Two parallel rods of a robot's forearm are drawn together by a tension spring, which keeps their sockets on the balls. This link ties one end of the spring to one rod.

- Each rod has a cross pin with a roller on either side of the rod. The rollers' tracks are 8.08 mm across and run from 12.3 to 17.8 mm from the rod's axis. A 13 mm flange, 1.5 thick, lies between track and rod.
- The rods are 120 mm apart. The spring's hooks, of 2.2 mm wire, must end up with their wires' middles 68 mm apart, with one link at each end.
- Pull: 112 N.
- The link and its rollers turn together on the pin as the rods swing. It must hold the rollers before the pin is in.
- Wiped down and splashed.
- 1800 are needed a year.

A bent wire does the whole job: two eyes, two legs and a bar for the hook. It is 3 mm spring-hard 301 stainless, formed in one go and blackened.

The spring sets the length. From pin to hook wire there is (120 - 68) / 2 = 26 mm. The hook bears behind the bar, so half of each wire is added, 2.6 mm, and the bar lies about 28.5 mm from the pin. With the leg running off the eye at 5.5 mm from the pin's axis, that makes the leg 28 long.

With the eyes against the flanges, the hook pulls in the middle of a 27.6 mm bar: at most 112 × 27.6 / 4 = 773 N·mm, or 292 MPa in 3 mm wire. Soft wire would bend there; spring-hard wire has ample reserve.

The eyes are 8 mm inside, 0.08 less than the rollers' tracks, and wrap 290°. A roller is pushed in endways from between the legs; the open eye springs a little wider and grips it. It can't go in sideways, as the eye's mouth is only 1.6 mm wide. Corners are bent to 4.5 mm on the wire's middle.

The model, in build123d:

```python
"""Stirrup. A wire with an eye at each end, round the z axis; the spring hooks over its middle."""

from math import cos, radians, sin
from build123d import *

SHANK_D = 21
BUSH_D = 8
BUSH_FLANGE_T = 1.5
WIRE_D, STIRRUP_L, STIRRUP_BEND, EYE_WRAP = 3, 28, 4.5, 290
BUSH_Z = SHANK_D / 2 + 0.3
EYE_R, EYE_Z = (BUSH_D + WIRE_D) / 2, BUSH_Z + BUSH_FLANGE_T + WIRE_D / 2


def polar(radius, angle):
    return radius * cos(radians(angle)), radius * sin(radians(angle))


with BuildPart() as stirrup:
    with BuildLine() as path:
        corners = [(x, EYE_R, z) for x, z in ((0, -EYE_Z), (STIRRUP_L, -EYE_Z), (STIRRUP_L, EYE_Z), (0, EYE_Z))]
        FilletPolyline(*corners, radius=STIRRUP_BEND)
        for z in (-EYE_Z, EYE_Z):
            ThreePointArc(*((*polar(EYE_R, 90 + EYE_WRAP * k / 2), z) for k in range(3)))
    with BuildSketch(Plane(path.wire() @ 0, z_dir=path.wire() % 0)):
        Circle(WIRE_D / 2)
    sweep(path=path.wire())

result = stirrup.part
```
